A robot's laser scanner looks out through a horizontal slot in a welded sheet-steel body. This part closes the slot's underside and joins the body's skin to the slot's rear wall.

Measured from the scanner's axis, ahead positive:
- Skin, inner faces: 73.5 mm ahead and 178.5 mm to each side; the front corners have an inner radius of 16.5 mm.
- Rear wall: 1.5 mm steel, standing on this part. Its front face is 41.8 mm behind the axis over the middle 100 mm, then runs back at 45 degrees to both sides.
- Scanner: 70 mm across, fixed to the chassis. The finished body is lowered over it.
- The part is welded in and coated with the body.
- 200 a year.

This is a flat plate whose front and sides fit inside the skin, with the same 16.5 mm corner radius, so the weld gap is even. I use 1.5 mm DC01: it welds to the neighbouring steel of equal thickness without burning one side through.

The rear edge follows the wall but runs about 5 mm past its back. That leaves a ledge for the seam behind the wall, out of sight of the slot.

A 74 mm hole lets the scanner through with 2 mm all round, enough to lower the body over it by hand while leaving little gap for dirt.

Laser cutting gives the outline and hole in one step. There are no bends, and the coating goes on after welding.

CAD program (CadQuery, mm):

```python
"""Slot floor. The scanner's axis stands at x = 0, y = 195; +y is ahead, and z is the height above the ground."""

import cadquery as cq

SHEET = 1.5
BASE_W = 360
BASE_L = 540
SIDE = BASE_W / 2
FRONT = BASE_L / 2
INSIDE = SIDE - SHEET
NOSE_R = 18
SLOT_Z0 = 205
SLOT_END = 23
SLOT_BACK = 50
LIDAR_Y = 195
LIDAR_D = 70

SLOT_WALL = [(SIDE - 0.7, SLOT_END + 0.9), (SLOT_BACK, SLOT_END + SIDE + 0.2 - SLOT_BACK)]  # its right wing, at 45 degrees

(_, y0), (x1, y1), lap = *SLOT_WALL, 8
outline = [
    (INSIDE, y0 - lap),
    (INSIDE, FRONT - SHEET),
    (-INSIDE, FRONT - SHEET),
    (-INSIDE, y0 - lap),
    (-x1 + 2, y1 - lap + 1),
    (x1 - 2, y1 - lap + 1),
]

floor = (
    cq.Workplane("XY", origin=(0, 0, SLOT_Z0 - SHEET))
    .polyline(outline)
    .close()
    .extrude(SHEET)
    .edges("|Z")
    .edges(">Y")
    .fillet(NOSE_R - SHEET)
    .faces(">Z")
    .workplane(origin=(0, LIDAR_Y, SLOT_Z0))
    .hole(LIDAR_D + 4)
)

result = floor
```
